The back of a toy's hand-held remote carries two AA cells and backs the circuit board against the child's thumbs, which press with up to 20 N on each stick; 200,000 a year are needed. From a datum on the underside midway between the sticks, with v to the front, it meets the upper shell 9 mm up on a 138 x 103 mm outline, with that shell's screw bosses ending 14 mm up at (±28, 20) and (±53, -45) mm; the board's underside is at 19 mm, with sticks at (±37.5, 0) mm and buttons at (±10.8, -3), (±10.8, -17) and (±21.7, -26.3) mm. The cells lie across at v = -12.4 and 2.4 mm, 9.1 mm up, between 0.4 mm contact plates whose solder tabs point out at one end, 12 mm up; a 1.5 mm thick door, 68 mm wide from v = -26 to 12 mm, slides 1.6 mm to close, with two 6 mm wide tabs at (±15, -26) mm and its captive 2 x 12 mm screw at (0, 15.5) mm, in a boss 6.4 mm across at its foot and 5 mm from 3.1 mm up, which ends 8.7 mm up.

Everything here rises from one floor, which suits an ABS injection moulding parted at the seam, with 2 mm outer walls, 1.3 mm walls round the cell bay and about 0.6° of draft on the deep features.

The cell bay is 55.8 mm long inside, for the cells, contacts and springs, and a ridge keeps the cells apart. Slots let the contact plates' tangs in and the solder tabs out. A plain bay wouldn't show which way round the cells go, as a toy's must. So each cell's outline with "+", "-" and "1.5 V" is sunk 0.3 mm into the bay's 1.3 mm roof, which leaves 1 mm, and reads from below with the door off: "+" towards the solder tabs for the cell at v = -12.4 mm, and away from them for the one at 2.4 mm. The outlines are 10 mm wide, narrower than the cells, to clear the ridge.

Hollow posts, 6 mm across at the foot, stand under the sticks and end 0.1 mm below the board. A thumb's 20 N on about 17 mm² of post is 1.2 MPa. Two ribs on the bay's roof back the board near the four inner buttons. Alone they would leave it unbacked under the outer two, which are 13 mm from the nearest of them. So each of these has its own rib up the bay's rear wall, 1.3 mm thick at the foot and 21.7 mm to its side of the middle, reaching back to v = -27 mm and ending 19 mm up.

The case screws sit in wells 12.6 mm deep, so 6 mm screws reach the upper shell's bosses. The door's recess is 1.6 mm longer than the door, for its slide, and two windows in the edge take its tabs. A lip round the seam lines up the shells.

CAD program (CadQuery, mm):

```python
"""Remote lower shell."""

import math
import cadquery as cq

RIM = [(0, 29.5), (24, 29.1), (42, 27.3), (53.3, 23), (60, 14.8), (64.3, 2), (67.5, -15), (69, -34), (67.3, -51), (63, -63.5), (56, -71),
       (47, -73), (39.5, -68.5), (33.5, -59), (26.5, -50), (16, -44.4), (0, -42.5)]  # right half, at the seam
REMOTE_SEAM = 9
SHELL = 2
UNDERSIDE = [(0, 5), (0.7, 3.3), (2.5, 1.6), (5.5, 0.5), (REMOTE_SEAM, 0)]  # z, inset
LIP_H, LIP_IN = 1.3, 1.05
STICK_U = 37.5
RADIO_Z = 19
SHELL_SCREWS = [(28, 20), (53, -45)]
BIG_PILOT = 1.6
BIG_CLEAR = 2.3
BIG_HEAD_ROOM = 4.4
BIG_BOSS = 4.6
SHELL_SEAT, SHELL_POST, STICK_POST = 12.6, 14, 6
AA_V = (-12.4, 2.4)
BAY_L = 55.8
BAY_W = 29.4
BAY_TOP = 16.5
BAY_WALL = 1.3
CONTACT_T = 0.4
BAY_V = sum(AA_V) / 2
OUTER_RIB = (21.7, -27)  # under each outer button: u, and v of its back
MARK_SIZE, MARK_W, MARK_DEEP = (42, 10), 0.8, 0.3  # a cell's outline in the bay's roof, clear of the ridge; width and depth of its lines
VOLTAGE = [  # "1.5 V", each sign by its corners
    [(-3.8, -2.4), (-3.8, 2.4), (-4.6, 2.4), (-5.6, 1.4), (-5.6, 0.4), (-4.6, 1.4), (-4.6, -2.4)],
    [(-2.9, -2.4), (-2.1, -2.4), (-2.1, -1.6), (-2.9, -1.6)],
    [(-1.2, -2.4), (1.6, -2.4), (1.6, 0.4), (-0.4, 0.4), (-0.4, 1.6), (1.6, 1.6),
     (1.6, 2.4), (-1.2, 2.4), (-1.2, -0.4), (0.8, -0.4), (0.8, -1.6), (-1.2, -1.6)],
    [(4.4, -2.4), (5.2, -2.4), (6.6, 2.4), (5.75, 2.4), (4.8, -0.9), (3.85, 2.4), (3, 2.4)]]
SOLDER_TAB, SOLDER_TAB_Z = (2.6, 4.6), 12  # width, length; it points out through the bay's end
DOOR_L, DOOR_V, DOOR_T, DOOR_SLIDE, DOOR_TAB, DOOR_SCREW_V = 68, (-26, 12), 1.5, 1.6, (15, 6), 15.5
DOOR_SCREW_L = 12
DOOR_THREAD = 5.2
DOOR_WEB, DOOR_BOSS = (1.9, 3.1), 6.4  # the web that keeps the screw: from, to
DOOR_SEAT, DOOR_WELL = DOOR_WEB[0] + DOOR_SCREW_L - DOOR_THREAD, DOOR_BOSS + DOOR_SLIDE + 0.2


def both_sides(half):
    """Points of the right half, and their mirror images in reverse."""
    return [*half, *[(-x, y) for x, y in reversed(half) if x]]


def pin(points, d, z0, z1, draft=0.0):
    """A round boss or hole at each point, d across at z0 and narrowing towards z1."""
    high, way = abs(z1 - z0), cq.Vector(0, 0, z1 - z0)
    end = d / 2 - high * math.tan(math.radians(draft))
    pins = []
    for x, y in points:
        foot = cq.Vector(x, y, z0)
        if draft:
            pins.append(cq.Solid.makeCone(d / 2, end, high, foot, way))
        else:
            pins.append(cq.Solid.makeCylinder(d / 2, high, foot, way))
    return cq.Workplane("XY").newObject(pins)


def pad(points, w, l, z0, z1, draft=0.0, r=0.0):
    """A rectangular boss or pocket at each point, w by l at z0 and narrowing towards z1."""
    plan = cq.Sketch().rect(w, l)
    if r:
        plan = plan.vertices().fillet(r).reset()
    return cq.Workplane("XY", origin=(0, 0, z0)).pushPoints(points).placeSketch(plan).extrude(z1 - z0, taper=draft)


def between(rows, count):
    """Rows at even steps on curves that pass through the given ones and never overshoot them."""
    steps = [math.dist(a[:2], b[:2]) for a, b in zip(rows, rows[1:])]
    rates = [[(v - u) / h for u, v in zip(a, b)] for a, b, h in zip(rows, rows[1:], steps)]
    slopes = [rates[0], *([2 * p * q / (p + q) if p * q > 0 else 0 for p, q in zip(a, b)] for a, b in zip(rates, rates[1:])), rates[-1]]
    out = []
    for i in range(count):
        s, k = i * sum(steps) / (count - 1), 0
        while k < len(steps) - 1 and s > steps[k]:
            s, k = s - steps[k], k + 1
        t, h = s / steps[k], steps[k]
        out.append([(1 + 2 * t) * (1 - t) ** 2 * a + t * (1 - t) ** 2 * h * p + t * t * (3 - 2 * t) * b + t * t * (t - 1) * h * q
                    for a, b, p, q in zip(rows[k], rows[k + 1], slopes[k], slopes[k + 1])])
    return out


def inset(points, by):
    """A clockwise outline moved inwards."""
    moved = []
    for before, (x, y), after in zip([points[-1], *points], points, [*points[1:], points[0]]):
        here = cq.Vector(x, y)
        along = ((here - cq.Vector(*before)).normalized() + (cq.Vector(*after) - here).normalized()).normalized()
        moved.append((x + by * along.y, y - by * along.x))
    return moved


def loop(half, by, z):
    """The closed curve through a half outline, moved inwards, in eight arcs."""
    rim = both_sides(RIM) * 3  # three laps, so that the middle one has no ends
    run = [0.0]
    for a, b in zip(rim, rim[1:]):
        run.append(run[-1] + math.dist(a, b))
    points = [cq.Vector(u, v, z) for u, v in inset(both_sides(half), by)] * 3
    curve, lap = cq.Edge.makeSpline(points, parameters=run)._geomAdaptor(), len(points) // 3
    ways = [cq.Vector(curve.DN(t, 1)) for t in run]
    return cq.Wire.assembleEdges([
        cq.Edge.makeSpline(points[k:k + 5], tangents=[ways[k] * 1.001, ways[k + 4]], parameters=run[k:k + 5], scale=False)
        for k in range(lap, 2 * lap, 4)])


def lower_form(wall=0.0):
    """The lower shell as a solid; with wall, the room inside it."""
    rise = (REMOTE_SEAM + 1.2 * wall - wall) / REMOTE_SEAM
    return cq.Workplane(obj=cq.Solid.makeLoft(
        [loop(RIM, by + wall * (1 - 0.6 * by / UNDERSIDE[0][1]), wall + z * rise) for z, by in between(UNDERSIDE, 8)]))


def seam_band(by, z0, z1):
    return cq.Workplane(obj=cq.Solid.makeLoft([loop(RIM, by, z0), loop(RIM, by + 0.05, z1)], True))


def door_slab(play, z0, z1):
    """The door's outline with room to slide, from z0 to z1."""
    plate = pad([(0, (sum(DOOR_V) + DOOR_SLIDE) / 2)],
                DOOR_L + 2 * play, DOOR_V[1] - DOOR_V[0] + 2 * play + DOOR_SLIDE, z0, z1, r=2 + play)
    tongue = (
        cq.Workplane("XY", origin=(0, DOOR_SCREW_V + DOOR_SLIDE - 4, z0))
        .slot2D(16 + 2 * play, 8 + 2 * play, 90)
        .extrude(z1 - z0)
    )
    return plate.union(tongue)


def solder_tab_slots():
    """The two solder tabs come up through these as their contacts are pushed home."""
    wide, long = SOLDER_TAB
    return pad([((BAY_L + long) / 2, v) for v in AA_V], long + 0.8, wide + 0.6, DOOR_T, SOLDER_TAB_Z + CONTACT_T + 0.2, 0.6)


def cell_mark():
    """A cell's outline with its poles and voltage; "+" lies towards +x."""
    long, wide = MARK_SIZE
    mark = (
        cq.Workplane("XY")
        .rect(long, wide)
        .rect(long - 2 * MARK_W, wide - 2 * MARK_W)
        .extrude(MARK_DEEP, both=True)
    )
    for x, w, l in [(long / 2 + 0.7, 2, 4), (15.5, 4, MARK_W), (-15.5, 4, MARK_W), (15.5, MARK_W, 4)]:
        mark = mark.union(cq.Workplane("XY").center(x, 0).rect(w, l).extrude(MARK_DEEP, both=True))
    for corners in VOLTAGE:
        mark = mark.union(cq.Workplane("XY").polyline(corners).close().extrude(MARK_DEEP, both=True))
    return mark


def make_remote_lower_shell():
    shell = (
        lower_form()
        .union(seam_band(LIP_IN + 0.2, REMOTE_SEAM - 0.5, REMOTE_SEAM + LIP_H))
        .cut(lower_form(SHELL))
        .union(door_slab(1.7, 1, DOOR_T + 1.6))
    )

    bay = [(0, BAY_V)]
    shell = shell.union(pad(bay, BAY_L + 2 * BAY_WALL + 0.3, BAY_W + 2 * BAY_WALL + 0.3, DOOR_T + 1, BAY_TOP + BAY_WALL, 0.6, 2))
    # they back the board near the four inner buttons
    shell = shell.union(pad([(0, BAY_V - 10), (0, BAY_V + 6)], 30, BAY_WALL, BAY_TOP + BAY_WALL, RADIO_Z, 2))
    (u, back), wall = OUTER_RIB, BAY_V - (BAY_W + BAY_WALL) / 2
    # they back it under the outer two
    shell = shell.union(pad([(u, (back + wall) / 2), (-u, (back + wall) / 2)], BAY_WALL, wall - back, DOOR_T + 1, RADIO_Z, 0.6))

    well, screw = [(0, DOOR_SCREW_V + DOOR_SLIDE / 2)], [(0, DOOR_SCREW_V)]
    shell = (
        shell
        .union(pin(well, DOOR_WELL + 2 * BAY_WALL, DOOR_T + 1, DOOR_SEAT + 1.4, 1))
        .union(pin(screw, BIG_BOSS, DOOR_SEAT + 1, DOOR_SEAT + DOOR_THREAD + 2, 1))
        # a cored hole for a thread-forming screw, with its lead-in
        .cut(pin(screw, BIG_PILOT + 0.05, DOOR_SEAT, DOOR_SEAT + DOOR_THREAD + 0.8, 0.6))
        .cut(pin(screw, BIG_PILOT + 0.6, DOOR_SEAT, DOOR_SEAT + 0.35, 45))
        .cut(door_slab(0.15, 0, DOOR_T))
        .cut(pin(well, DOOR_WELL, DOOR_T, DOOR_SEAT, 1))
        .cut(pad(bay, BAY_L + 0.3, BAY_W + 0.3, DOOR_T, BAY_TOP, 0.57, 0.7))
    )

    ridge = (  # the ridge between the cells
        cq.Workplane("YZ")
        .polyline([(BAY_V - 1.6, BAY_TOP), (BAY_V - 0.5, BAY_TOP - 3.5), (BAY_V + 0.5, BAY_TOP - 3.5), (BAY_V + 1.6, BAY_TOP)])
        .close()
        .extrude(BAY_L / 2 - 8, both=True)
    )
    shell = shell.union(ridge)
    for v, turn in zip(AA_V, (0, 180)):  # which way round the cells go, to be read from below
        shell = shell.cut(
            cell_mark()
            .rotate((0, 0, 0), (0, 0, 1), turn)
            .rotate((0, 0, 0), (1, 0, 0), 180)
            .translate((0, v, BAY_TOP))
        )
    contacts = [(side * (BAY_L - CONTACT_T) / 2, v) for side in (1, -1) for v in AA_V]
    shell = shell.cut(pad(contacts, CONTACT_T, 2, BAY_TOP, BAY_TOP + BAY_WALL)).cut(solder_tab_slots())

    for side in (1, -1):  # windows for the door's tabs
        shell = (
            shell
            .cut(pad([(side * DOOR_TAB[0], DOOR_V[0] + 1.6)], DOOR_TAB[1] + 0.4, 3.5, DOOR_T, DOOR_T + 2))
            .cut(pad([(side * DOOR_TAB[0], DOOR_V[0] - 1)], DOOR_TAB[1] + 0.4, 2, SHELL, DOOR_T + 2))
        )

    screws = both_sides(SHELL_SCREWS)
    shell = (
        shell
        .union(pin(screws, BIG_HEAD_ROOM + 2.8, 1, SHELL_POST + 0.8, 0.6))
        .cut(pin(screws, BIG_HEAD_ROOM + 0.3, -0.1, SHELL_SEAT, 0.6))
        .cut(pin(screws, BIG_CLEAR, SHELL_SEAT, SHELL_POST))
        .cut(pin(screws, BIG_BOSS + 0.2, SHELL_POST + 0.8, SHELL_POST, 8))
    )

    sticks = [(STICK_U, 0), (-STICK_U, 0)]  # they back the board under the thumbs
    return (
        shell
        .union(pin(sticks, STICK_POST, 1, RADIO_Z - 0.1, 0.6))
        .cut(pin(sticks, STICK_POST - 2.8, RADIO_Z - 0.1, SHELL, 0.6))
    )


result = make_remote_lower_shell()
```
